At a robot's elbow, this part joins a lever to the output of a reducer and turns in the arm between them. Datum: its lever end, z toward the reducer; mm; angles from x toward y.

- Lever: 110 bore over z 0 to 4; a 1 thick shim lies between the end faces. Six M12 threads on an 80 circle, the first at 30°. Three hardened 10 dowels on an 84 circle, the first at 0°, reach in to z 14.
- Two taper roller bearings, 110 bore, 25 wide: one starts at z 4, the other ends at z 72.
- A 125 shaft seal runs at z 73.5 to 85.5.
- Reducer carrier: face at z 89, 40 bore, six M12 screws on an 80 circle, the first at 0°, whose holes are open to grease. Three hardened 10 dowels on a 105 circle, the first at 11°.
- Torque: 1,960 N m peak; 3,920 N m in an emergency stop, to be held without friction.
- 300 a year.

In an emergency stop each lever-end dowel carries 3,920 / (3 × 0.042) = 31 kN. Over 14 mm of a 10 mm hole that is about 220 MPa of bearing pressure, so the hub is turned from heat-treated 42CrMo4. Its bearing seat and seal track are ground.

The 110 mm seat ends at a 125 mm shoulder at z 72, which stops the second bearing and carries the seal. A 4 mm spigot centres the carrier.

The hub goes into the arm lever end first, through the seal that already sits there, so the seal's lip must climb the shoulder's edge at z 72. The corners of a plain 0.5 mm chamfer could cut the lip, so this edge has a polished 1 mm radius. It ends at z 73, 0.5 mm short of the seal, and leaves the bearing a flat shoulder out to 123 mm.

The lever's screws go in from the reducer end before the reducer is fitted. Their heads are sunk 57 mm, so 50 mm screws reach the lever. The carrier's threads lie between them, 30° round.

Dowels are pressed in at the carrier end; the lever's slide into holes 10.03 mm wide. Each carrier screw has a recess for an O-ring, and a groove round the spigot takes another, so grease stays in the reducer.

CAD program (CadQuery, mm):

```python
"""Elbow hub."""

import math
import cadquery as cq


def on_z(z, way=1):
    return cq.Workplane(cq.Plane((0, 0, z), (1, 0, 0), (0, 0, way)))


def polar(r, degrees):
    return r * math.cos(math.radians(degrees)), r * math.sin(math.radians(degrees))


def ring(circle_d, count, first=0):
    return [polar(circle_d / 2, first + 360 * k / count) for k in range(count)]


PITCH = {3: 0.5, 4: 0.7, 5: 0.8, 6: 1, 8: 1.25, 10: 1.5, 12: 1.75, 16: 2, 20: 2.5}
CLEARANCE = {3: 3.4, 4: 4.5, 5: 5.5, 6: 6.6, 8: 9, 10: 11, 12: 13.5, 16: 17.5}  # ISO 273 medium
COUNTERBORE = {3: 6.5, 4: 8, 5: 10, 6: 11, 8: 15, 10: 18, 12: 20, 16: 26}
LEAD_IN = 0.5
SLIDE = 0.06
H6 = 0.01
DOWEL_PRESS = -0.02
DOWEL_SLIP = 0.03
DRILL_POINT = 140
CARRIER_BORE = 40
CARRIER_BOLTS = ring(80, 6)
O_RING_CORD = 3
O_RING_GROOVE = (4, 2.4)
HUB_RING_D = 45
DOWEL = (10, 30)
HUB_BEARING = (110, 150, 25)
HUB_SEAL = (125, 150, 12)
SEAL_EDGE_R = 1  # polished, as the seal's lip climbs this edge when the hub goes in
HUB_Y = -149
HUB_BEARINGS_Y = (-145, -77)
J3_Y = -60
HUB_BOLTS, HUB_L = ring(80, 6, 30), J3_Y - HUB_Y
LEVER_DOWELS = ring(84, 3)
CARRIER_DOWELS = ring(105, 3, 11)
BOLT_RING_SEAT = (18, 1.5)


def blind_hole(d, depth, drill_d, drill_depth, sink=None):
    """A cutter down from the origin: the finished bore, then the drill's deeper core and point."""
    r, core = d / 2, drill_d / 2
    point = core / math.tan(math.radians(DRILL_POINT / 2))
    corners = [(0, 1)]
    if sink:
        sink_d, sink_depth = sink
        corners += [(sink_d / 2, 1), (sink_d / 2, -sink_depth), (r, -sink_depth)]
    else:
        corners += [(r, 1)]
    corners += [(r, -depth), (core, -depth), (core, -drill_depth), (0, -drill_depth - point)]
    return cq.Workplane("XZ").polyline(corners).close().revolve(360, (0, 0), (0, 1)).val()


def reamed(d, depth):
    return blind_hole(d, depth, DOWEL[0] - 0.2, depth + 1.5)


def tapped(d, depth, sink):
    return blind_hole(d, depth, d - PITCH[d], depth + 3 * PITCH[d], sink)


def place(cutter, face, at):
    return face.pushPoints(at).eachpoint(lambda loc: cutter.moved(loc))


bearing_r = (HUB_BEARING[0] - H6) / 2
shoulder = HUB_BEARINGS_Y[1] - HUB_Y
seal_r = HUB_SEAL[0] / 2
spigot_r = (CARRIER_BORE - SLIDE) / 2
end = HUB_L + 4

hub = (
    cq.Workplane("XZ")
    .lineTo(bearing_r - LEAD_IN, 0)
    .lineTo(bearing_r, LEAD_IN)
    .lineTo(bearing_r, shoulder)
    .lineTo(seal_r - SEAL_EDGE_R, shoulder)
    .tangentArcPoint((seal_r, shoulder + SEAL_EDGE_R), relative=False)
    .lineTo(seal_r, HUB_L - LEAD_IN)
    .lineTo(seal_r - LEAD_IN, HUB_L)
    .lineTo(spigot_r, HUB_L)
    .lineTo(spigot_r, end - LEAD_IN)
    .lineTo(spigot_r - LEAD_IN, end)
    .lineTo(0, end)
    .close()
    .revolve(360, (0, 0), (0, 1))
)

# O-ring groove
width, depth = O_RING_GROOVE
groove_r = (HUB_RING_D + O_RING_CORD - width) / 2
hub = hub.cut(on_z(HUB_L).circle(groove_r + width).circle(groove_r).extrude(-depth))

# Bolts to the lever
hub = (
    hub.copyWorkplane(on_z(HUB_L))
    .pushPoints(HUB_BOLTS)
    .cboreHole(CLEARANCE[12], COUNTERBORE[12], 57)
)

# Carrier bolts and dowels
hub = hub.cut(place(tapped(12, 24, BOLT_RING_SEAT), on_z(HUB_L), CARRIER_BOLTS))
hub = hub.cut(place(reamed(DOWEL[0] + DOWEL_SLIP, 17), on_z(0, way=-1), LEVER_DOWELS))
hub = hub.cut(place(reamed(DOWEL[0] + DOWEL_PRESS, 12), on_z(HUB_L), CARRIER_DOWELS))

result = hub
```
